- Connects one end of an AAA cell to a soldered lead in a toy. Two per toy, 120,000 a year: one meets a cell's pip, the other a flat end.
- Datum: the axis of a fixing hole for a 2.2 mm screw and the top of its 4.4 mm boss. x points toward the cell's end face.
- The cell's end face is at x = 2.9, and its axis 11.4 mm below the boss. Short cells leave up to 0.75 mm more.
- The way down is a slot 7.5 mm wide, from x = 2.6 to 5.5. The box's end wall is at x = 5.8.
- Ribs beside the slot stop the cell after 0.5 mm of travel.
- Behind the boss stands a plastic post 7.7 mm thick, its axis at x = -7.7 and 1.6 mm to one side. It rises 8.5 mm above the boss.
- Lead: 1 mm over its insulation, arriving above the boss. Soldering heat must not weaken the pressure on the cell.
- Current: 0.3 A running, 0.9 A for moments.
- Cells are changed many times and may leak a little.

One strip must conduct, spring and take solder. Phosphor bronze does all three, and nickel plating resists leakage. It is stamped and bent from strip 0.25 mm thick and 7 mm wide, which passes the slot with 0.25 mm a side.

From the screwed foot the leg bends 95° down, so it leans toward the cell. At the cell's axis it bends back 32°. This rounded knee touches pip or flat end alike, and the tail beyond it guides a cell in.

Set 5° further when free, the knee is pressed back about 1.2 mm. The force is 3 × 110,000 × 0.0091 × 1.2 / 11³ = 2.7 N, at about 410 MPa in the bend. With the cell on its stops this rises to about 580 MPa, so the strip must be spring-hard. The shortest cell still presses it back 0.45 mm.

The solder tag stands upright behind the screw, 3 mm wide, with a 1.2 mm hole for the wire. It clears the post by only 0.25 mm, too little for cutters and close enough for the iron to melt the post. So the lead is soldered on, and the wire's end clipped short behind the tag, before the terminal is screwed down. The screwed foot lies between tag and spring and keeps the heat away.

The part in FreeCAD (millimetres):

```python
"""Battery terminal, drawn about as it sits against a cell. It is made with its first bend 5° further, at 100°."""

import math
import FreeCAD as App
import Part
from FreeCAD import Vector

CLEAR = 2.5
CELL_Z = 23.1
STRIP_T, STRIP_W, STRIP_R, CONTACT_PRESS = 0.25, 7, 1, 0.2
CONTACT_Z, CONTACT_BACK, CONTACT_FOOT, CONTACT_BENDS, CONTACT_TIP = 34.5, 2.9, 2.4, (95, 32), 3.4
TAG_W, TAG_FROM, TAG_R, TAG_HIGH, TAG_HOLE = 3, 2.6, 0.75, 5, (1.2, 3.6)  # solder tag behind a terminal's screw; its hole, and how high


def heading(degrees):
    a = math.radians(degrees)
    return Vector(math.cos(a), 0, math.sin(a))


def strip_side(start, degrees, steps, offset):
    """The edges of one side of a bent strip, in order, and their two ends."""
    edges, point, angle = [], start, degrees
    first = last = start + heading(angle + 90) * offset
    for length, r, turn in steps:
        point = point + heading(angle) * length
        end = point + heading(angle + 90) * offset
        edges.append(Part.LineSegment(last, end).toShape())
        last = end
        if turn:
            r = math.copysign(r, turn)
            centre = point + heading(angle + 90) * r
            middle, end = [centre + heading(angle + 90 + turn * k) * (offset - r) for k in (0.5, 1)]
            edges.append(Part.Arc(last, middle, end).toShape())
            angle += turn
            last, point = end, centre - heading(angle + 90) * r
    return edges, first, last


def bent_strip(start, degrees, steps, width):
    """A strip centred on y = 0, along a middle line of steps (length, bend radius, bend angle)."""
    left, left_start, left_end = strip_side(start, degrees, steps, STRIP_T / 2)
    right, right_start, right_end = strip_side(start, degrees, steps, -STRIP_T / 2)
    tip = Part.LineSegment(left_end, right_end).toShape()
    back = Part.LineSegment(right_start, left_start).toShape()
    face = Part.Face(Part.Wire(left + [tip] + right[::-1] + [back]))
    return face.translated(Vector(0, -width / 2, 0)).extrude(Vector(0, width, 0))


def contact_path():
    """Lengths of the contact's foot and leg between bends, such that its knee presses on the cell's centre."""
    down = math.radians(CONTACT_BENDS[0])
    r, lean = STRIP_R + STRIP_T / 2, down - math.pi / 2
    leg = (CONTACT_Z + STRIP_T / 2 - CELL_Z - r * (1 - math.cos(down)) - r * math.sin(lean)) / math.cos(lean)
    foot = CONTACT_BACK - CONTACT_PRESS + STRIP_T / 2 + leg * math.sin(lean) + 2 * r * (1 - math.cos(lean)) - r
    return foot, leg


def contact():
    """A spring contact about its screw: a foot, and a leg down to the cell"""
    foot, leg = contact_path()
    r = STRIP_R + STRIP_T / 2
    steps = [(CONTACT_FOOT + foot, r, -CONTACT_BENDS[0]), (leg, r, CONTACT_BENDS[1]), (CONTACT_TIP, 0, 0)]
    part = bent_strip(Vector(-CONTACT_FOOT, 0, STRIP_T / 2), 0, steps, STRIP_W)
    return part.cut(Part.makeCylinder(CLEAR / 2, 2, Vector(0, 0, -1)))


def make_terminal():
    """Its lead is threaded through an upright tag behind the screw and soldered there, away from the spring"""
    r = TAG_R + STRIP_T / 2
    steps = [(TAG_FROM - CONTACT_FOOT, r, -90), (TAG_HIGH - STRIP_T / 2 - r, 0, 0)]
    tag = bent_strip(Vector(-CONTACT_FOOT, 0, STRIP_T / 2), 180, steps, TAG_W)
    hole = Part.makeCylinder(TAG_HOLE[0] / 2, 2, Vector(-TAG_FROM, 0, TAG_HOLE[1]), Vector(-1, 0, 0))
    return contact().fuse(tag.cut(hole)).removeSplitter()


result = make_terminal()
Part.show(result)
```
